This part closes the rear of a tracked robot's hull. It comes off whenever the battery is drawn out. Sixty a year.

Datum: x from the hull's middle, z from the floor, in mm.
- Opening: 876 wide, z 120 to 490.
- Outside, 35 behind the plate: a fixed beam, z 440 to 490. The lamps on its far side reach down to z 391 and stand 844 apart.
- Welded cleats with M10 threads: x ±423, z 148, 290 and 405.
- M16 tow eye at (120, 290), with a nut inside; pull 3 kN.
- Scanner bracket outside, held by M6 screws from inside: x ±50, z 294 and 370. Its cable passes at (0, 332).
- Lamp cables at (±380, 415). The lamps' cables take 22 mm grommets made for a 10 mm wall. The scanner's takes one made for 16 mm, which also spans the bracket's 6 mm wall.
- Isolator, body 50 × 50 with corners rounded to 6, at (−230, 350); M4 screws at ±26, ±33 from there.
- Charging socket, body 60 × 32 with corners rounded to 6, at (−128, 354); M4 screws at ±38, ±16.
- Later accessory rail: five M4 screws, 39 apart from x −353, z 304.
- Hull vents: 16 mm at (−167, 281) and 10 mm at (−368, 308).
- Splashes and dust.

The plate must carry a tow pull and still lift out easily. A flat S235 plate, laser-cut, carries the pull and needs no bending. It does not lift out easily: 0.874 × 0.368 × 0.010 × 7,850 = 25 kg, about 30 with the bracket, scanner and fittings on it, and it must come back 20 mm and drop 105 to pass under the beam and the lamps. Two people have to take it out. It measures 874 × 368 mm, which leaves 1 mm all round in the painted opening.

The grommets ask for 10 mm, and the tow eye confirms it. Between the screw rows, 846 mm apart, 3 kN at x = 120 gives 3,000 × 0.303 × 0.543/0.846 = 583 N m. If the whole height shares it, less the eye's hole, that is 583,000/5,840 = 100 MPa.

Ten millimetres also give the M4 screws of isolator, socket and rail full threads in the plate, so no nuts have to be held behind it. These thirteen holes, drawn at 4 mm, are too small for the laser in this plate; they are drilled 3.3 mm and tapped. The M10 holes are 12 mm, because the welded cleats will not sit exactly. The two windows have 0.5 mm of play round each body. The plate is powder-coated with its threads masked.

Bare, the plate would let in splashes and dust, through the two vents, the 1 mm joint all round and the three grommets, whose 16 mm bores stand open round cables of 5 and 6.3 mm. So each vent has a stick-on breathing membrane inside, and the rim of the inner face a self-adhesive foam strip 10 mm wide and 5 thick, standing 3 mm past the edge. If the plate rests on the floor, the joint above it opens to 2 mm, and the strip still presses there by 1. The strip is cut to butt against the cleats. The two lowest end 3 mm above the floor, too little for the strip, so these slots are filled with non-hardening sealing putty before the plate goes in. Once the cables are through, each grommet is packed round its cable with the same putty, and again whenever the plate has been off.

The part in CadQuery (millimetres):

```python
"""Rear plate, drawn lying flat: x is the brief's x, y is the brief's z, and z runs outward from the inner face."""

import cadquery as cq

CLEAR = {3: 3.4, 4: 4.5, 5: 5.5, 6: 6.6, 8: 9, 10: 11, 12: 13.5, 16: 17.5, 20: 22}
DECK_Z = 500
DECK_T = 10
HULL_TOP = DECK_Z - DECK_T
HULL_HALF_W = 450
HULL_BOTTOM = 110
SIDE_T = 12
PLATE_T = 10
HULL_INSIDE, FLOOR_Z = HULL_HALF_W - SIDE_T, HULL_BOTTOM + PLATE_T
CLEAT, CLEAT_ZS, END_PLATE_GAP = (30, 50, 20), (148, 290, 405), 1  # the plate is screwed to the cleats; a foam strip closes the gap
SCANNER_Z = 332
SCANNER_HOLES = (100, 76)
REAR_EYE_AT = (120, 290)
EYE_BOLT_D = 16  # thread, major diameter
ISOLATOR_AT, ISOLATOR_PLATE, ISOLATOR_BODY = (-230, 350), (66, 80), (50, 50, 50)
CHARGE_AT, CHARGE_PLATE, CHARGE_BODY = (-128, 354), (90, 46), (60, 32, 50)
VENT_AT, VENT_D, SMALL_VENT_AT, SMALL_VENT_D = (-167, 281), 16, (-368, 308), 10  # breathing membranes cover them inside
BLANKING_SCREWS = [(-353 + 39 * k, 304) for k in range(5)]  # they close the threads for an accessory rail
CABLE_HOLE_D = 22
LAMP_LEAD_X = 380
LAMP_LEAD_Z = 415

END_PLATE_SCREWS = [(side * (HULL_INSIDE - CLEAT[0] / 2), z) for side in (-1, 1) for z in CLEAT_ZS]


def end_plate(top, eye_at):
    """The plain plate, with the holes for the cleats' screws and the tow eye."""
    return (
        cq.Workplane("XY")
        .center(0, (top + FLOOR_Z) / 2)
        .rect(2 * (HULL_INSIDE - END_PLATE_GAP), top - FLOOR_Z - 2 * END_PLATE_GAP)
        .extrude(PLATE_T)
        .faces(">Z")
        .workplane(origin=(0, 0, 0))
        .pushPoints(END_PLATE_SCREWS)
        .hole(12)
        .pushPoints([eye_at])
        .hole(CLEAR[EYE_BOLT_D])
    )


def make_rear_plate():
    plate = (
        end_plate(HULL_TOP, REAR_EYE_AT)
        .pushPoints([(0, SCANNER_Z)])
        .rect(*SCANNER_HOLES, forConstruction=True)
        .vertices()
        .hole(CLEAR[6])
        .pushPoints([(0, SCANNER_Z), (-LAMP_LEAD_X, LAMP_LEAD_Z), (LAMP_LEAD_X, LAMP_LEAD_Z)])
        .hole(CABLE_HOLE_D)
        .pushPoints([VENT_AT])
        .hole(VENT_D)
        .pushPoints([SMALL_VENT_AT])
        .hole(SMALL_VENT_D)
        .pushPoints(BLANKING_SCREWS)
        .hole(4)
    )
    for at, face, body in ((ISOLATOR_AT, ISOLATOR_PLATE, ISOLATOR_BODY), (CHARGE_AT, CHARGE_PLATE, CHARGE_BODY)):
        window = (
            cq.Workplane("XY")
            .center(*at)
            .rect(body[0] + 1, body[1] + 1)
            .extrude(PLATE_T)
            .edges("|Z")
            .fillet(6)
        )
        plate = (
            plate.cut(window)
            .pushPoints([at])
            .rect(face[0] - 2 * 7, face[1] - 2 * 7, forConstruction=True)
            .vertices()
            .hole(4)
        )
    return plate


result = make_rear_plate()
```
